- Joins the back half of a robot's ABS rim to its steel chassis. Datum: x = y = 0 on the chassis's top face, 24 mm over the floor; +y is backward and the side seams lie at y = 10.
- Rim: wall 3.5 mm. Its outside is 582 mm wide and reaches y = 286 at floor level, and 564 mm and y = 269 at a height of 130 mm (superellipse, power 2.8).
- Chassis: M4 threads at (±45, 256) and (±254, 109).
- Two castors swivel about (±100, 203) and sweep circles of 115 mm.
- Load: knocks on the rim from shoes and trolleys.
- Hidden, indoors. 100 robots a year, one in each.

The rim's edge is too thin to screw down, so a flat strip is bonded inside its foot and screwed to the chassis. ABS, like the rim, bonds readily to it. Routed from 5 mm sheet, the strip follows the curve without a mould, and its 5 mm edge is the bonding face. A laser would melt and char that edge, and ABS gives off hydrogen cyanide when it burns.

It is about 10 mm wide, and its upper edge lies 0.1 mm inside the rim's wall for the glue. The wall leans and the strip's edge is upright, so at the foot the gap opens to about 0.7 mm at the back and 0.4 mm at the sides. That takes a gap-filling two-part acrylic adhesive, not solvent cement. A strip that narrow has no room for a screw, so a 14 mm tab runs in to each of the four threads. The holes are 5 mm for M4, which lets the rim be shifted until its seams are even.

Round each castor a 125 mm circle is kept free. It takes up to 4 mm off the strip's inner edge, where about 6 mm of its width is left, and leaves 5 mm to the sweep.

The part in FreeCAD (millimetres):

```python
"""Rim flange back."""

import math

import FreeCAD as App
import Part
from FreeCAD import Vector

LEFT, RIGHT, FRONT, BACK = 1, -1, -1, 1
SIDES = (LEFT, RIGHT)
BOND = 0.1
SEAM_Y = 10
DRAFT = 3  # each side of the seam
SKIRT = [(0, 291, -186, 286, 2, 2.8), (130, 282, -169, 269, 2, 2.8), (260, 267, -153, 248, 2, 2.8), (390, 244, -138, 218, 2, 2.7),
         (520, 212, -124, 178, 2.05, 2.6), (650, 177, -111, 136, 2.1, 2.5), (780, 148, -99, 107, 2.25, 2.4), (910, 134, -91, 98, 2.45, 2.2)]
SKIRT_WALL = 3.5
RIM_Z = 24
FLANGE_T = 5
FLANGE_W = 10
FLANGE_TAB = 14
CASTOR_AT = {FRONT: (70, -118), BACK: (100, 203)}  # as far out as they swivel inside the rim
CASTOR_ROOM = {FRONT: 92, BACK: 122}


def smooth(rows, step, size):
    """Rows at even steps on smooth lines through the given ones; size is the column that, with z, measures the steps."""
    run = [0.0]
    for a, b in zip(rows, rows[1:]):
        run.append(run[-1] + math.hypot(b[0] - a[0], b[size] - a[size]))
    lines = []
    for k in (0, 3):
        line = Part.BSplineCurve()
        line.interpolate(Points=[Vector(*row[k : k + 3]) for row in rows], Parameters=run)
        lines.append(line)
    count = max(round(run[-1] / step), 3)
    return [tuple(v for line in lines for v in line.value(run[-1] * k / count)) for k in range(count + 1)]


def on_row(row, t):
    """The point of a row's outline at the angle t."""
    z, half, front, back, n_front, n_back = row
    c, s = math.cos(t), math.sin(t)
    n, depth = (n_back, back - SEAM_Y) if s > 0 else (n_front, SEAM_Y - front)
    r = (abs(c) ** n + abs(s) ** n) ** (-1 / n)
    return Vector((half - math.tan(math.radians(DRAFT)) * depth * abs(r * s)) * r * c, SEAM_Y + depth * r * s, z)


def spline(points, start, end):
    """A cubic spline through the points at even parameters, with the given derivatives at its ends."""
    last = len(points) - 1
    slopes = [start] + [Vector() for _ in range(last - 1)] + [end]
    for _ in range(40):
        for i in range(1, last):
            slopes[i] = ((points[i + 1] - points[i - 1]) * 3 - slopes[i - 1] - slopes[i + 1]) * 0.25
    poles = [points[0], points[0] + start * (1 / 3)]
    for i in range(1, last):
        poles.append((points[i] + slopes[i] * (1 / 3)) * 2 - (points[i + 1] - slopes[i + 1] * (1 / 3)))
    poles += [points[-1] - end * (1 / 3), points[-1]]
    curve = Part.BSplineCurve()
    curve.buildFromPolesMultsKnots(poles, [4] + [1] * (last - 1) + [4], [float(i) for i in range(last + 1)], False, 3)
    return curve.toShape()


def skin(face, wall=0.0, past=20):
    """The front or back of the skirt as a solid, its surface lying wall inside the outer one. It runs on past the seam."""
    rows = smooth(SKIRT, 40, 2)
    lean, sections = math.tan(math.radians(DRAFT)), []
    for k, row in enumerate(rows):
        below, above, points = rows[max(k - 1, 0)], rows[min(k + 1, len(rows) - 1)], []
        for i in range(17):
            t = face * math.pi * min(max(i / 16, 0.002), 0.998)
            out = (on_row(row, t + 0.001) - on_row(row, t - 0.001)).cross(on_row(above, t) - on_row(below, t))
            out.normalize()
            if k in (0, len(rows) - 1):
                out = Vector(out.x, out.y, 0) * (1 / (1 - out.z**2))
            points.append(on_row(row, face * math.pi * i / 16) - out * wall)
        ways = []
        for way in (1, -1):
            direction = Vector(-lean, way * face, 0)
            direction.normalize()
            ways.append(direction * (points[1] - points[0]).Length)
        ends = [points[-1], points[-1] + Vector(-lean, -face, 0) * past, points[0] + Vector(lean, -face, 0) * past, points[0]]
        sections.append(Part.Wire([spline(points, *ways)] + [Part.makeLine(a, b) for a, b in zip(ends, ends[1:])]))
    return Part.makeLoft(sections, True, False, False, 8)


def outline(z, wall, face):
    """The section of the skirt at z, wall inside its surface, laid on z = 0."""
    sheet = Part.makePlane(800, 400, Vector(-400, SEAM_Y + face * 200 - 200, z))
    return sheet.common(skin(face, wall)).Faces[0].translated(Vector(0, 0, -z))


Z = Vector(0, 0, 1)
RIM_SCREWS = {face: [(side * x, y) for x, y in points for side in SIDES] for face, points in ((FRONT, ((33, -158), (220, -80))), (BACK, ((45, 256), (254, 109))))}
CASTOR_SPOTS = {face: [(side * x, y) for side in SIDES] for face, (x, y) in CASTOR_AT.items()}


def punch(d, points):
    """Round holes, to be taken from a plate."""
    return [Part.makeCylinder(d / 2, FLANGE_T, Vector(x, y, 0)) for x, y in points]


face = BACK

middle_y = sum(SKIRT[0][2:4]) / 2

plate = Part.makeBox(800, 400, FLANGE_T, Vector(-400, SEAM_Y + face * 201 - 200, 0))
plate = plate.cut(outline(RIM_Z + FLANGE_T, SKIRT_WALL + FLANGE_W, face).extrude(Z * FLANGE_T))

r = FLANGE_TAB / 2
arc = Part.Arc(Vector(0, r, 0), Vector(-r, 0, 0), Vector(0, -r, 0)).toShape()
sides = Part.makePolygon([Vector(0, -r, 0), Vector(40, -r, 0), Vector(40, r, 0), Vector(0, r, 0)])
tab = Part.Face(Part.Wire([arc] + sides.Edges)).extrude(Z * FLANGE_T)
tabs = []
for x, y in RIM_SCREWS[face]:
    angle = math.degrees(math.atan2(y - middle_y, x))
    tabs.append(tab.rotated(Vector(0, 0, 0), Z, angle).translated(Vector(x, y, 0)))
plate = plate.multiFuse(tabs).removeSplitter()

plate = plate.common(outline(RIM_Z + FLANGE_T, SKIRT_WALL + BOND, face).extrude(Z * FLANGE_T))
for hole in punch(CASTOR_ROOM[face] + 3, CASTOR_SPOTS[face]) + punch(5, RIM_SCREWS[face]):
    plate = plate.cut(hole)

result = plate.removeSplitter()
Part.show(result)
```
